Near the end of an air cylinder's stroke, a sleeve on the piston enters a pocket in the cap. This ring must then stop air leaving the barrel round the sleeve, yet let air flow back freely when the piston reverses.

- Sleeve: 20 mm across, tapering to 18.6 mm at its tip.
- Groove in the cap: 26 mm across and 4.5 mm wide, between two shoulders with 22 mm openings. The ring is pushed in through one of them.
- Trapped air presses from the barrel side, with peaks near 15 bar; returning air comes from the other side.
- Greased, filtered air, -20 to 80 °C.
- Needed: 4,000 a year.

One ring can be both seal and check valve if it floats. I make it 4 mm long in the 4.5 mm groove, so it shifts 0.5 mm with the air. Trapped air pushes its plain face onto the outer shoulder, where a land 1.3 mm wide closes the way round. Returning air pushes it the other way, onto a face with six notches, each 5 mm wide and 0.8 mm deep. Air then passes outside the ring and out by the notches, which offer 24 mm² together. The way outside is 0.7 mm a side when the ring is free. With the sleeve in it, the ring grows by up to 0.4 mm a side, and the 0.3 mm left all round still offers 24 mm².

The inner ridge is 19.2 mm across when free. The sleeve's 18.6 mm tip enters it without catching, and the full 20 mm then stretches it by 0.4 mm a side.

Nitrile rubber folds through the 22 mm opening and springs out into the groove. The ring is compression moulded, with the mould's halves meeting on the rim of the flat face and behind the lip.

The part in FreeCAD (millimetres):

```python
"""Cushion seal. A floating ring: trapped air seats its flat face, incoming air lifts it and passes through the notches."""

import FreeCAD as App
import Part
from FreeCAD import Vector

LEAD = 0.5
POCKET_D = 22
LIP_T = 1
CUSHION_D, CUSHION_L, CUSHION_LIP_D, CUSHION_HEEL_D = 24.6, 4, 19.2, 20.8
NOTCH_W, NOTCH_DEPTH, NOTCHES = 5, 0.8, 6  # ways for the returning air


def section(points):
    """A half section from (radius, height) corners, to revolve about Z."""
    corners = [Vector(r, 0, z) for r, z in points]
    return Part.Face(Part.makePolygon(corners + corners[:1]))


seal = section([
    (CUSHION_HEEL_D / 2, 0), (CUSHION_D / 2, 0), (CUSHION_D / 2, CUSHION_L), (CUSHION_HEEL_D / 2, CUSHION_L),
    (CUSHION_LIP_D / 2, LIP_T + LEAD), (CUSHION_LIP_D / 2, LIP_T)]).revolve(Vector(0, 0, 0), Vector(0, 0, 1), 360)

notch = Part.makeBox(NOTCH_W, NOTCH_W, NOTCH_DEPTH, Vector((POCKET_D - NOTCH_W) / 2, -NOTCH_W / 2, 0))
for i in range(NOTCHES):
    seal = seal.cut(notch.rotated(Vector(0, 0, 0), Vector(0, 0, 1), i * 360 / NOTCHES))

result = seal
Part.show(result)
```
